A rigid training boot has a 4 mm plastic shell, open at the front, and on each side a flexible stay runs from the calf to the toes. It is held by a 4 mm rivet at either end, 262.9 mm apart in a straight line. At the calf it lies under another strap on the same rivet. A second layer of webbing, 26 mm wide, is sewn on its outside between 140 and 241 mm from the calf rivet. The stay carries only light pulls, is worn against clothing and gets wiped clean. Twenty a year are needed.

Webbing 2 mm thick bends to the shell at both ends, runs straight and free across the open front between them, and stays thin where two straps share a rivet. It is cut straight from the roll at 24 mm width, so no long edge is cut that could fray.

Two 4.2 mm holes, 262.9 mm apart, match the rivets. The strap runs on 13 mm past the calf rivet and 9 mm past the toe rivet, so that the weave doesn't tear out at the ends. The corners are rounded by 2 mm so that they don't catch on clothing.

The model, in OpenSCAD:

```openscad
// Side strap.

$fn = 96;

WEBBING = 2;
CALF_RIVET = [-3, -140];
TOE_RIVET = [-110, -380];
RIVET_D = 4;
SIDE_STRAP_WIDTH = 24;
// the halves: where the side strap lies on the shell
CALF_HALF = 65.9;
TOE_HALF = 58.7;
STRAP_TAIL = 13;
eps = 0.01;

SIDE_STRAP_LENGTH = round(10 * norm(concat(CALF_RIVET, CALF_HALF) - concat(TOE_RIVET, TOE_HALF))) / 10;

module rectangle(u0, u1, v0, v1, r = 0) {
    offset(r = r)
        offset(delta = -r)
            translate([u0, v0])
                square([u1 - u0, v1 - v0]);
}

module holes(points, d, depth) {
    for (p = points)
        translate([p.x, p.y, p.z - eps])
            cylinder(d = d, h = depth + 2 * eps);
}

difference() {
    linear_extrude(WEBBING)
        rectangle(-STRAP_TAIL, SIDE_STRAP_LENGTH + 9, -SIDE_STRAP_WIDTH / 2, SIDE_STRAP_WIDTH / 2, 2);
    holes([[0, 0, 0], [SIDE_STRAP_LENGTH, 0, 0]], RIVET_D + 0.2, WEBBING);
}
```
